The part forms the face, top and back of a tin robot's head and joins the head to the body. No seam may cross the face, which carries print.

Datum: middle of the head's flat roof.

- Side panels: rims 4.9 mm either side, 8.2 mm deep and 10.2 mm high. They stand out 0.7 mm. Each has a 2.5 mm notch at front and back, 5.0 mm below the roof, with a sunk seat beside it.
- Body top: 0.2 mm sheet, 10.8 mm below the roof, with slots 2.5 x 0.7 mm at 2.4 mm ahead and behind. It can be reached from inside.
- Load: a finger presses down on the head with 5 N.
- The top should have some relief, up to 3 mm above the roof.
- Dry rooms. 30,000 a year.

One strip, 9.8 mm wide, runs from under the chin up the face, over the roof and down the back. That keeps both seams at the side edges. It is 0.2 mm DC01, lacquered and printed flat, embossed, blanked, and folded round a mandrel.

Two tabs on each edge pass the panels' notches and fold into their seats. Under the chin the strip turns inward from both sides and then down, as two neck walls 5.2 mm wide. They hold the chin 0.6 mm above the body, and a tab on each goes through the body's slot and folds inside.

The raised crown gives the relief and stiffens the roof against the finger. It is 0.8 mm high with 45 degree walls. Its base is 6.0 mm deep on a roof with 6.6 mm of flat, so 0.3 mm remains before each fold; a larger one would run into the bends. The 5 N push is still to be tested.

CAD program (FreeCAD, mm):

```python
"""Head wrapper."""

import math
import FreeCAD as App
import Part
from FreeCAD import Vector

tin = 0.2  # coloured shells
fold_r = 0.2  # inside a folded tab
tab_w = 2.2
side_lap = 0.6  # flat of a tab on a side panel
under_lap = 0.9  # flat of a neck tab under the body's top
relief = 0.4
torso_top = 36.1
head_w = 9.8  # the wrapper, between its side panels
head_depth, head_r = 8.2, 0.8
chin_z, roof_z = 36.7, 46.9
crown_w, crown_r = 6.8, 1.0  # its flat top
crown_depth, crown_h = 4.4, 0.8  # as deep and high as an emboss between two folds can be
neck_w = 5.2
neck_y = 2.4
head_side_h = 0.7
head_tab_z = 41.9


def after(root, t, steps):
    """Where a run ends. A root lies in the middle of the sheet, x along the run; positive bends turn to its z."""
    for angle, radius, length in steps:
        arm = math.copysign(radius + t / 2, angle)
        bend = App.Placement(Vector(0, 0, arm), App.Rotation(Vector(0, 1, 0), -angle))
        root = root * bend * App.Placement(Vector(length, 0, -arm), App.Rotation())
    return root


def flange(root, width, t, steps, tip_r=0):
    """The bends and flats of a run, as a list of solids."""
    run = []
    for count, (angle, radius, length) in enumerate(steps, 1):
        if angle:
            arm = math.copysign(radius + t / 2, angle)
            section = Part.Face(Part.makePolygon([
                Vector(0, -width / 2, -t / 2),
                Vector(0, width / 2, -t / 2),
                Vector(0, width / 2, t / 2),
                Vector(0, -width / 2, t / 2),
                Vector(0, -width / 2, -t / 2),
            ]))
            bend = section.revolve(Vector(0, 0, arm), Vector(0, -arm, 0), abs(angle))
            run.append(bend.transformed(root.toMatrix()))
            root = after(root, t, [(angle, radius, 0)])
        if length > 0.001:
            flat = Part.makeBox(length, width, t, Vector(0, -width / 2, -t / 2))
            if tip_r and count == len(steps):
                corners = [e for e in flat.Edges
                           if e.CenterOfMass.x > length - 0.001 and abs(e.CenterOfMass.z) < 0.001
                           and abs(e.CenterOfMass.y) > 0.001]
                flat = flat.makeFillet(tip_r, corners)
            run.append(flat.transformed(root.toMatrix()))
            root = after(root, t, [(0, 0, length)])
    return run


def tab_length(t, rise, lap):
    """A tab before it is folded."""
    return rise - fold_r + math.radians(90) * (fold_r + t / 2) + lap


def tab_r(lap):
    return min(lap - 0.1, tab_w / 2 - 0.1)


def tab(root, t, rise, lap, folded, way=1):
    """A round-ended tab that passes a sheet, rise away, and is folded down on it."""
    steps = [(0, 0, rise - fold_r), (90 * way, fold_r, lap)] if folded else [(0, 0, tab_length(t, rise, lap))]
    return flange(root, tab_w, t, steps, tab_r(lap))


def rounded_rectangle(width, depth, radius, z):
    u, v = width / 2 - radius, depth / 2 - radius
    arcs = [
        Part.makeCircle(radius, Vector(x, y, z), Vector(0, 0, 1), start, start + 90)
        for x, y, start in [(u, v, 0), (-u, v, 90), (-u, -v, 180), (u, -v, 270)]
    ]
    edges = []
    for arc, following in zip(arcs, arcs[1:] + arcs[:1]):
        line = Part.makeLine(arc.valueAt(arc.LastParameter), following.valueAt(following.FirstParameter))
        edges += [arc, line]
    return Part.Wire(edges)


def emboss(width, depth, radius, height):
    """What is added to a sheet and what is then taken from it, for a form with a flat top and walls at 45 degrees."""
    forms = []
    for level in (0, -tin):
        base = rounded_rectangle(width + 2 * height, depth + 2 * height, radius + height, level)
        top = rounded_rectangle(width, depth, radius, level + height)
        forms.append(Part.makeLoft([base, top], True))
    return forms


def side_tabs(depth, z, width, side_h, folded):
    """The tabs on both edges of a wrapper that close over its side panels."""
    tabs = []
    for way in (1, -1):
        for side in (1, -1):
            # x out of the wrapper's edge, z inward
            turn = App.Rotation(Vector(way, 0, 0), Vector(0, 0, way * side), Vector(0, -side, 0), "ZXY")
            root = App.Placement(Vector(way * width / 2, side * (depth - tin) / 2, z), turn)
            tabs += tab(root, tin, side_h - tin, side_lap, folded)
    return tabs


head_h = roof_z - chin_z
chin_end = neck_y + tin / 2 + fold_r + relief
head_wall = [
    (0, 0, head_depth / 2 - head_r),
    (-90, head_r - tin, head_h - 2 * head_r),
    (-90, head_r - tin, head_depth / 2 - head_r - chin_end),
]
neck_wall = [(0, 0, relief), (90, fold_r, chin_z - torso_top - fold_r)]
folded = True

parts = []
for turn in (-90, 90):
    root = App.Placement(Vector(0, 0, -tin / 2), App.Rotation(Vector(0, 0, 1), turn))
    parts += flange(root, head_w, tin, head_wall)
    parts += flange(after(root, tin, head_wall), neck_w, tin, neck_wall)
    parts += tab(after(root, tin, head_wall + neck_wall), tin, tin, under_lap, folded, -1)
parts += side_tabs(head_depth, head_tab_z - roof_z, head_w, head_side_h, folded)
head = parts[0].multiFuse(parts[1:]).removeSplitter()

crown, hollow = emboss(crown_w, crown_depth, crown_r, crown_h)
head = head.fuse(crown).cut(hollow).removeSplitter()

result = head
Part.show(result)
```
